This gear turns the drive of a small toy gearbox through a right angle and passes it on. Datum: the point where the motor's axis crosses the gear's axis; x runs along the gear's axis.

The motor's pinion has 8 teeth of module 0.5, 2.65 mm tip radius and 1.65 mm root radius, and lies 4.1 to 9.1 mm from the gear's axis. The gear must turn at a third of its speed, up to 3,300 rpm. It drives a 32-tooth spur gear, module 0.5, profile shift -0.3, on a parallel axis 10.5 mm away. That gear's teeth lie from x -0.4 to 1.2, and its face passes close to yours.

The gear runs free on a 2 mm steel pin, between a boss at x 4.25 and another gear's nose at x -0.55. The chamber's radius is 8.9 mm. With the motor stalled, the spur teeth push with about 1.1 N. It runs greased. We need 400,000 a year.

A third of the pinion's speed asks for 24 crown teeth, and 10.5 mm centres with a 32-tooth mate ask for a 10-tooth spur. Both are moulded in one piece of acetal, which runs quietly on the steel pin without a bush.

The crown teeth lie between radii of 5.7 and 6.9 mm, well within the pinion's length. They widen outward at the root from 0.81 to 1.49 mm, since the pitch and the pressure angle grow with the radius. Their tips stop at x 1.7, just clear of the pinion's root and 0.5 mm from the neighbouring gear's face. A 1.25 mm web carries them.

The spur runs the full 4.5 mm length, from x 4.1 to -0.4. That covers the mate's whole width and leaves 0.3 mm of end play between boss and nose. It has a profile shift of +0.3, to match the mate's -0.3 and to thicken its small teeth at the root. The bore is 2.12 mm for the 2 mm pin.

CAD program (CadQuery, mm):

```python
"""Crown gear. Its axis is z here: z 0 is the back of the web, at the brief's x 4.1, and z runs toward -x."""

import math
import cadquery as cq

MODULE, SHIFT, BACKLASH = 0.5, 0.3, 0.06
CROWN_TEETH = 24
SMALL_TEETH = 10
PIN_D = 2
RUN = 0.12
CROWN_ROOT, CROWN_BACK, CROWN_END = 2.85, 4.1, -0.4


def tan(degrees):
    return math.tan(math.radians(degrees))


def lofted(sections, ruled=False):
    """A loft whose flat faces are true planes."""
    faces = [
        cq.Face.makeFromWires(face.outerWire()) if face.BoundingBox().zlen < 0.01 else face
        for face in cq.Solid.makeLoft(sections, ruled).Faces()
    ]
    return cq.Solid.makeSolid(cq.Shell.makeShell(faces))


def spur(teeth, shift):
    """Involute teeth with round roots; one of them points along +Y."""
    pitch = MODULE * teeth / 2
    base, root, tip = pitch * math.cos(math.radians(20)), pitch + MODULE * (shift - 1), pitch + MODULE * (shift + 1)
    floor = root - MODULE * 0.25

    def involute(r):
        t = math.sqrt(max((r / base) ** 2 - 1, 0))
        return t - math.atan(t)

    def half(r):
        return (MODULE * (math.pi / 2 + 2 * shift * tan(20)) - BACKLASH) / (2 * pitch) + involute(pitch) - involute(r)

    def at(r, a):
        return (-r * math.sin(a), r * math.cos(a))

    middle = (root + tip) / 2
    profile = cq.Workplane("XY").moveTo(*at(root, -half(root)))
    for k in range(teeth):
        a = math.tau * k / teeth
        profile = (
            profile
            .threePointArc(at(middle, a - half(middle)), at(tip, a - half(tip)))
            .lineTo(*at(tip, a + half(tip)))
            .threePointArc(at(middle, a + half(middle)), at(root, a + half(root)))
            .threePointArc(at(floor, a + math.pi / teeth), at(root, a + math.tau / teeth - half(root)))
        )
    return profile.close()


web, tip, inner, outer = CROWN_BACK - CROWN_ROOT, CROWN_BACK - 1.7, 5.7, 6.9
tooth = lofted(
    [
        cq.Wire.makePolygon(
            [cq.Vector(r, -root / 2, web - 0.1), cq.Vector(r, root / 2, web - 0.1), cq.Vector(r, land / 2, tip), cq.Vector(r, -land / 2, tip)],
            close=True,
        )
        for r, root, land in ((inner, 0.85, 0.4), (outer, 1.6, 0.26))
    ],
    ruled=True,
)
teeth = (
    cq.Workplane("XY")
    .polarArray(0, 180 / CROWN_TEETH, 360, CROWN_TEETH)
    .eachpoint(lambda loc: tooth.moved(loc), True)
)

result = (
    cq.Workplane("XY")
    .circle(outer + 0.15)
    .extrude(web)
    .union(teeth)
    .union(spur(SMALL_TEETH, SHIFT).extrude(CROWN_BACK - CROWN_END))
    .cut(cq.Workplane("XY").circle((PIN_D + RUN) / 2).extrude(CROWN_BACK - CROWN_END))
)
```
